An 80 mm square servo motor has to be held in line with the ball screw of a linear module 168 mm wide. Heights are from the module's back, widths from its centreline. The motor's axis is 35 high; it has a 70 mm pilot, four M5 screws on a 90 mm circle, and a 39 mm coupling on its shaft. The module's end has M4 threads at ±79, 10 and 26 high, and 4 mm dowels at ±79.5, 34 high. A sheet cover rests on top at 75, falls away from ±46 by 7 in 11, and takes M3 screws at ±38, 6 mm out from the module's end. A 4 mm sensor lead enters at -52.5, 14 high, and an M4 earth screw goes at -62, 45 high. Two M4 pillars stand on the -84 side, 1 and 40 high, also 6 mm out from the module's end. The module's back lies on a beam that ends flush with the module. Torque is 2.4 N m, 7.2 at peak; 30 plates a year.

Alignment is the whole task, so pilot seat and dowel holes are cut in one milled plate of 6061-T6. It is 12 mm thick, which gives the M5 motor screws full thread and still leaves room for a 4 mm deep pilot seat. A 44 mm bore clears the coupling by 2.5 mm all round.

The motor reaches 5 mm below the module's back, because half of 80 is more than 35. The plate goes down to -5 as well, so the whole flange bears on it. Flush with the module's end, this lap would have no gap to the beam's end, and a beam slightly too long would foul it. So below height 0 the plate is cut back by 1 mm at the rear. Its upper outline follows the slope of the cover and supports it.

The dowels slip into 4.02 mm holes and set the position; four M4 screws only clamp. A 9 mm hole passes the sensor lead. The metal is thinnest, about 0.7 mm, between the two lower M5 threads and the cut-back, but only in the last 1 mm of the plate's thickness; M5 x 16 screws through the motor's 8 mm flange end 3 mm short of it. Elsewhere it is thinnest, about 2 mm, between the cover's M3 and the motor's M5 threads, and between the upper pillar's thread and a dowel hole. The plate is anodised, but the film insulates, and 0.01 mm of it would narrow the dowel holes by about as much, half their slip. So the earth screw's thread with a 12 mm circle round it, the dowel holes, the pilot seat and the rear face are masked and stay bare. The module's designer is asked to keep its end bare too, wherever the plate meets it, or the earth stops at the plate.

The model, in build123d:

```python
"""X motor plate."""

import math
from types import SimpleNamespace as Sizes
from build123d import *

PITCH = {3: 0.5, 4: 0.7, 5: 0.8, 6: 1, 8: 1.25, 20: 2.5, 25: 1.5}
CLEAR = {3: 3.4, 4: 4.5, 5: 5.5, 6: 6.6, 8: 9}
DOWEL_L = {4: 12, 6: 16}
SLIP = 0.02
X_EARTH = (-62, 45)
WALL_FOOT = 9
END_SCREW_Z = (10, 26)
END_SCREW_IN = 5
COVER_EDGE = 68
COVER_UNDER = 75
COVER_SCREW_IN = 6
COVER_PLAY = 0.4
END_DOWEL_Z = 34
END_T = 12
COUPLING_BORE = 44
LEAD_Z = 14
LEAD_IN = 0.5
RAIL_20 = Sizes(w=20, h=15.5, screw=5, length=14, hole=6, head=9.5, sink=8.5, gap=6, block_w=42, block_l=69, steel_l=48, holes=32, deep=7)
BALL_20 = Sizes(d=20, nut=39, flange=62, flat=46, pcd=50, angles=(-30, 30), drive=12, fixed=(15, 32, 18), loose=(15, 32, 9), groove=14.3, lock=24)
SERVO_80 = Sizes(square=80, length=95, pilot=70, pcd=90, shaft=19, shaft_l=35, flange=8, screw=5, coupling=39, watts=750, torque=2.39)
WIDE = dict(half=84, axis=35, rail=RAIL_20, rail_y=52.5, ball=BALL_20, tunnel=32, cover=57, crown=46, cover_screw=38, wing=(59, 75), wing_screws=((-36, 0, 36), 67), cap_screws=(28, 32),
            lane_l=124, wing_l=90, wing_dowel=11)
X_MOTOR_X = 777
HEAD_X = 66
X_END_COVER = 213
X = Sizes(**WIDE, name="X", servo=SERVO_80, lead=20, nut_l=47, start=END_T, end=1510, rails=(224, 1316), far=1317, at=X_MOTOR_X - HEAD_X, stroke=(320, 1220), bulkheads=(X_END_COVER, 1327, 1498),
          mounts=(150, 380, 600, 900, 1150, 1400), dowels=(260, 1250), sensor_side=0)
BOX_PILLARS = (1, 40)
BEAM_GAP = 1  # between the plate's lap below the module's back and the beam's end
DOWN = (0, 0, -1)
LEFT = (-1, 0, 0)
RIGHT = (1, 0, 0)
BACK = (0, 1, 0)
LOW, CUT = (Align.CENTER, Align.CENTER, Align.MIN), Mode.SUBTRACT


def facing(point, way):
    return Plane(origin=point, z_dir=way).location


def corners(a, b):
    return [(i * a / 2, j * b / 2) for i in (-1, 1) for j in (-1, 1)]


def bosses(points, way, d, length, mode=Mode.ADD):
    with Locations(*[facing(p, way) for p in points]):
        Cylinder(d / 2, length, align=LOW, mode=mode)


def holes(points, way, d, depth):
    bosses(points, way, d, depth, CUT)


def tapped(points, way, d, depth):
    """Blind threads, drilled two and a half pitches deeper."""
    holes(points, way, d, depth)
    holes(points, way, round(d - PITCH[d], 1), depth + 2.5 * PITCH[d])


def coned(points, way, d, mouth, depth):
    """Holes with a 90 degree mouth: a countersink, or the lead-in of a seat."""
    holes(points, way, d, depth)
    with Locations(*[facing(p, way) for p in points]):
        Cone(mouth / 2, d / 2, (mouth - d) / 2, align=LOW, mode=CUT)


def seat(point, way, d, depth):
    coned([point], way, d, d + 2 * LEAD_IN, depth)


def dowel_holes(points, way, d, fit, depth=0):
    if points:
        holes(points, way, d + fit, depth or DOWEL_L[d] / 2 + 1)


def outline(plane, points, radius=0):
    turning = sum(a[0] * b[1] - a[1] * b[0] for a, b in zip(points, points[1:] + points[:1]))
    with BuildSketch(plane) as sketch:
        Polygon(*(points if turning > 0 else points[::-1]), align=None)
        if radius:
            fillet(sketch.vertices(), radius)
    return sketch.sketch


def mirrored(half):
    return half + [(-a, b) for a, b in reversed(half)]


def end_screws(m):
    return [(s * (m.half - END_SCREW_IN), z) for s in (-1, 1) for z in END_SCREW_Z]


def end_dowels(m, x):
    return [(x, s * (m.half - WALL_FOOT / 2), END_DOWEL_Z) for s in (-1, 1)]


def motor_screws(servo):
    return corners(*[servo.pcd / math.sqrt(2)] * 2)


def under_cover(m, half):
    """The outline of a plate across the module, on which the cover lies."""
    fall, crown = (COVER_UNDER - COVER_EDGE) / (m.cover - m.crown), m.crown - COVER_PLAY
    eaves = [(half, COVER_UNDER - (half - crown) * fall)] if half > crown else []
    return mirrored([(half, 0), *eaves, (min(half, crown), COVER_UNDER)])


def motor_face(m):
    """The servo's pilot and threads, and the screws and dowels that hold it in line with the ball screw."""
    seat((0, 0, m.axis), RIGHT, m.servo.pilot, 4)
    holes([(0, 0, m.axis)], RIGHT, COUPLING_BORE, m.start)
    holes([(0, *p) for p in end_screws(m)], RIGHT, CLEAR[4], m.start)
    dowel_holes(end_dowels(m, m.start), LEFT, 4, SLIP)
    tapped([(0, y, m.axis + z) for y, z in motor_screws(m.servo)], RIGHT, m.servo.screw, END_T)


def x_motor_outline():
    return [(y, z or X.axis - X.servo.square / 2) for y, z in under_cover(X, X.half)]


with BuildPart() as plate:
    extrude(outline(Plane.YZ, x_motor_outline()), END_T)
    with Locations((END_T, 0, 0)):
        Box(BEAM_GAP, 2 * X.half, X.servo.square / 2 - X.axis, align=(Align.MAX, Align.CENTER, Align.MAX), mode=CUT)
    motor_face(X)
    tapped([(COVER_SCREW_IN, s * X.cover_screw, COVER_UNDER) for s in (-1, 1)], DOWN, 3, 7)
    holes([(0, -X.rail_y, LEAD_Z)], RIGHT, 9, END_T)
    holes([(0, *X_EARTH)], RIGHT, 4, END_T)  # masked when anodised, with a 12 mm circle round it; so are dowel holes, pilot seat and rear face
    tapped([(END_T / 2, -X.half, z) for z in BOX_PILLARS], BACK, 4, 10)

result = plate.part
```
